- Lower housing of a three-pole surge protector: grips the rail, carries terminals, star bar and latch. 100,000 a year; −40 to +70 °C; V-0.
- Datum: centre of underside; y lengthwise, z up; mm.
- Rail: 35 wide, lips 1 to 1.5, face at z 5.5.
- Shell: inside 51.5 × 87.5, deck at z 19; ends open to |y| 45 below z 5. Snap windows: sides, y ±33.2, 5.2 wide, z 5.2 to 8.2; ends, x 0, 4 wide, z 8.5 to 10.9. Flank openings 35.5 × 14.2. Notch in the −y end's lower edge, to be filled: x 11.5 to 25.4 at z 5, 12.7 to 24.2 at z 6.4.
- Terminals at x ±18 (+y end) and 0 (−y end): strip 8 × 1.5 at z 7, hole 2.4 at |y| 14.7; jaw underside z 24.6 from |y| 28.3; cage 11.7 × 8 at |y| 34.7, lowest z 14.6, with a guard 7 wide that hangs to z 8.1 at |y| 39.4 to 41; wire up to 8.7 wide comes in from the end above z 16.4; saddle foot 11.5 wide at |y| 40, z 26.1. Push 100 N.
- Star bar: z 7, holes 2.4 at (±9, 0).
- Latch: 10.8 wide, z 1.6 to 4.5, strokes 2.8 towards −y; head 12 wide from y −41.5 outwards; stop lug 4 wide, up to z 6; edge notches 4.4 long at y −32.3 and −17.7, 8.2 left between them, pass the lips when it is fitted; spring diameter 3, seat y −36.

The piece is both insulator and rail foot, so I mould it in PA6 V0, with slides for the barbs, flank panels and rail hooks.

A 1.5 mm floor separates the rail from the strips. Two hooks reach about 1.5 mm behind the far lip, and their wedged upper faces suit both lip thicknesses. At the other end a channel with small lips carries the latch. A window above each lip lets the mould form it.

Each terminal gets its own walled cell with a pit for the cage. A low rib stops the cage at z 14.6. The 100 N push lands on a stop under the jaw and two posts under the saddle's foot. The posts take about 53 N on 2.4 mm², or 22 MPa, which nylon stands for a moment.

Pegs of 2 mm locate the 2.4 mm holes. A 1.2 mm barrier stands between plus and minus. Six ramped barbs, 1 mm proud, catch the shell's windows. The feet are cored to keep the walls even.

CAD program (CadQuery, mm):

```python
"""Chassis."""

import cadquery as cq

DRAFT, PLAY, SLIP, WALL = 0.5, 0.1, 0.25, 1.4  # play of guided faces, slip of pieces that go over each other
PITCH = 18
TERMINALS = ((-PITCH, 0), (0, 180), (PITCH, 0))  # plus, earth, minus: pole and turn
SIDE, END = 1.5 * PITCH, 45
BAY_Z = 20.4
BLEND_R = 1.5
DECK_Z = BAY_Z - WALL
SCREW_Y = 34.7
SKIRT_Z, PANEL_Z = 5, 14.2
FLUTES, FLUTE_Z, FLUTE_PITCH, FLUTE_W, FLUTE_H = 3, 8.3, 2, 0.5, 0.4
SKIRT_NOTCH = [(11.5, SKIRT_Z), (25.4, SKIRT_Z), (24.2, 6.4), (12.7, 6.4)]
SNAP_Y, SIDE_SNAP, END_SNAP, BARB = 33.2, (5.2, 5.2, 8.2), (4, 8.5, 10.9), 1  # windows: width, sill, lintel
RAIL_Y, RAIL_Z, LIP_SLOT, REACH, HOOK_X = 17.75, 5.5, 1.65, 1.75, (15, 22)
HOOK_Z, HOOK_WEDGE = RAIL_Z - LIP_SLOT, (0.45, 1)
FOOT = [(-END, 3.6), (-42.8, 0), (-19.6, 0), (-RAIL_Y, 4), (-RAIL_Y, RAIL_Z),
        (RAIL_Y, RAIL_Z), (RAIL_Y + PLAY, 0), (44, 1.6), (END, 3)]
TRAY_X = 25.4
TRAY_Y = 43.4
FLOOR_Z = 7
APRON_Z = 3.3
RUNNER_X = 11.2
CELL_X = 6.15
CELL_Y = 11.3
POST_X = 4.8
PEG_D = 2
PEG_Y = 14.7
STAR_PEGS = [(-PITCH / 2, 0), (PITCH / 2, 0)]
LATCH_X = 5.4
LATCH_Z = 1.6
NOSE_X = 4.1
HEAD_X = 6
HEAD_Y = -41.5
LIPS_Y = (-36.8, -22.2)
LIP_L = 4
LUG_Z = 6
COIL_D = 3
COIL_Y = (-36, -20)
STRIP_T = 1.5
STRIP_R = 1.2
RISER_Y = 26.3
CAGE_L = 8
CAGE_T = 1.5
CAGE_GAP = 0.3
MOUTH_H = 8.2
MOUTH_Z = 16.4
TOOTH_H = 0.3
PIT_Y = SCREW_Y - CAGE_L / 2 - CAGE_GAP, SCREW_Y + CAGE_L / 2 + CAGE_GAP
JAW_Z = MOUTH_Z + MOUTH_H + STRIP_T
CAGE_Z = MOUTH_Z - TOOTH_H - CAGE_T


def both(half):
    return -half, half


CELLS = [cq.Location((x, 0, 0), (0, 0, 1), turn) for x, turn in TERMINALS]
ENDS = (0, 180)


def block(x, y, z, taper=0):
    """A box between two sizes on each axis; with a taper it narrows upwards."""
    return (
        cq.Workplane("XY", origin=(sum(x) / 2, sum(y) / 2, z[0]))
        .rect(abs(x[1] - x[0]), abs(y[1] - y[0]))
        .extrude(z[1] - z[0], taper=taper)
    )


def prism(plane, points, span):
    """An outline, extruded between two distances from its plane."""
    return cq.Workplane(plane).workplane(offset=span[0]).polyline(points).close().extrude(span[1] - span[0])


def drafted(half):
    """A symmetric outline, given by its right half, extruded from the deck down to the floor so that it narrows."""
    outline = half + [(-x, y) for x, y in reversed(half)]
    return (
        cq.Workplane("XY")
        .polyline(outline)
        .close()
        .extrude(DECK_Z - FLOOR_Z, taper=DRAFT)
        .mirror("XY")
        .translate((0, 0, DECK_Z))
    )


def barb(plane, wall, window):
    """A ramp on a wall of the chassis, which catches on the sill of a window."""
    width, sill, lintel = window[0], window[1] + 2 * PLAY, window[2]
    return prism(plane, [(wall, sill), (wall + BARB, sill), (wall + BARB, sill + 0.6), (wall, lintel)], both(width / 2 - 0.2))


def terminal_cell():
    """Walls round a terminal strip, the pit and stop for its cage, and rests for its jaw."""
    rest_y = RISER_Y + STRIP_T / 2 + STRIP_R
    stop_y = rest_y + 1.1
    cage_pit = [(POST_X, stop_y), (POST_X, PIT_Y[0]), (CELL_X, PIT_Y[0]),
                (CELL_X, PIT_Y[1]), (POST_X, PIT_Y[1]), (POST_X, END)]
    part = (
        block(both(CELL_X + 1.2), (CELL_Y - WALL, TRAY_Y - PLAY), (FLOOR_Z, DECK_Z), DRAFT)
        .cut(drafted([(CELL_X, CELL_Y), (CELL_X, rest_y)]))
        .cut(drafted(cage_pit))
        .union(block(both(WALL / 2), (stop_y - 0.5, PIT_Y[1] - 1), (FLOOR_Z, CAGE_Z), DRAFT))
    )
    # The screwdriver's push goes into the wire's stop under the jaw and two posts under the saddle's foot
    part = part.union(block(both(POST_X), (rest_y, stop_y), (DECK_Z, JAW_Z - STRIP_T), DRAFT))
    for s in both(1):
        post_x = s * (POST_X + PLAY), s * (CELL_X - PLAY)
        part = part.union(block(post_x, (PIT_Y[1] + PLAY, TRAY_Y - SLIP), (DECK_Z, JAW_Z), DRAFT))
    return part


inner_x, inner_y, slot_x = TRAY_X - WALL, TRAY_Y - WALL, LATCH_X + 0.15
hook = [(RAIL_Y + 1, HOOK_Z), (RAIL_Y + PLAY, HOOK_Z + HOOK_WEDGE[1]), (RAIL_Y - HOOK_WEDGE[0], HOOK_Z),
        (RAIL_Y - REACH, HOOK_Z - SLIP), (RAIL_Y - REACH, 1.5), (RAIL_Y - 0.5, 0), (RAIL_Y + PLAY, 0)]
side_barb, end_barb, cell = barb("XZ", TRAY_X, SIDE_SNAP), barb("YZ", TRAY_Y, END_SNAP), terminal_cell()

part = prism("YZ", [*FOOT, (END, SKIRT_Z), (TRAY_Y, SKIRT_Z), (TRAY_Y, DECK_Z),
                    (-TRAY_Y, DECK_Z), (-TRAY_Y, SKIRT_Z), (-END, SKIRT_Z)], both(TRAY_X))
part = part.union(prism("XZ", SKIRT_NOTCH, (TRAY_Y, END)))

# ribbed side panels and barbs
panels = (
    block(both(SIDE), both(RAIL_Y - 2 * PLAY), (RAIL_Z, PANEL_Z - 2 * PLAY))
    .edges("|X and >Z")
    .fillet(BLEND_R)
)
flutes = (
    cq.Workplane("XY")
    .pushPoints([(x, 0, FLUTE_Z + i * FLUTE_PITCH) for x in both(SIDE) for i in range(FLUTES)])
    .box(2 * FLUTE_H, 2 * RAIL_Y, FLUTE_W)
)
part = part.union(panels).cut(flutes)
for turn in ENDS:
    part = part.union(end_barb.rotate((0, 0, 0), (0, 0, 1), turn))
    for y in both(SNAP_Y):
        part = part.union(side_barb.translate((0, y, 0)).rotate((0, 0, 0), (0, 0, 1), turn))

# Tray, barrier between plus and minus, and pegs
tray = [(inner_x + 0.2, -inner_y - 0.2), (inner_x + 0.2, inner_y + 0.2), (0.6, inner_y + 0.2), (0.6, RISER_Y + 3)]
part = part.cut(drafted(tray))
mouth = block(both(POST_X), (inner_y, END), (MOUTH_Z - SLIP, DECK_Z))  # the wire's way in
for c in CELLS:
    part = part.union(cq.Workplane(obj=cell.val().moved(c)))
    part = part.cut(cq.Workplane(obj=mouth.val().moved(c)))
pegs = (
    cq.Workplane("XY", origin=(0, 0, FLOOR_Z))
    .pushPoints(STAR_PEGS + [(c * cq.Location((0, PEG_Y, 0))).toTuple()[0] for c in CELLS])
    .circle(PEG_D / 2)
    .extrude(2)
)
part = part.union(pegs)

# Cored feet, and the latch's channel between two runners
part = part.cut(block(both(slot_x + 0.05), (-END - 1, 1 - RAIL_Y), (0, RAIL_Z), DRAFT))
cores = [
    ((RUNNER_X, inner_x + 0.2), (-inner_y, -RAIL_Y - 3)),
    ((HEAD_X + 1.5, RUNNER_X - WALL), (-inner_y, -RAIL_Y - 3)),
    ((WALL / 2, inner_x), (RAIL_Y + WALL, inner_y)),
]
for s in both(1):
    for x, y in cores:
        part = part.cut(block((s * x[0], s * x[1]), y, (0, RAIL_Z), DRAFT))
    part = part.cut(prism("XZ", [(s * (RUNNER_X - PLAY), 0), (s * (inner_x + 0.3), 0), (s * (inner_x + 0.2), APRON_Z),
                                 (s * RUNNER_X, APRON_Z)], (inner_y - 0.5, END)))
    part = part.union(prism("YZ", hook, sorted(s * x for x in HOOK_X)))
part = part.cut(block(both(HEAD_X + 0.3), (-END - 1, HEAD_Y + 0.05), (0, RAIL_Z), DRAFT))
part = part.cut(block(both(2.3), (-END, HEAD_Y + 2.5), (RAIL_Z, LUG_Z + 0.2)))
for y in LIPS_Y:  # lips carry the latch; a window over each lets the mould form it
    window_y = y - LIP_L / 2 - PLAY, y + LIP_L / 2 + PLAY
    lip_y = y - LIP_L / 2, y + LIP_L / 2
    for s in both(1):
        part = part.cut(block((s * (NOSE_X + 0.2), s * slot_x), window_y, (RAIL_Z, FLOOR_Z)))
        part = part.union(block((s * (NOSE_X + 0.2), s * HEAD_X), lip_y, (0, LATCH_Z - PLAY)))
part = part.union(block(both(COIL_D / 2), (COIL_Y[0] - 2, COIL_Y[0]), (RAIL_Z - 2.6, RAIL_Z)))  # spring seat

result = part
```
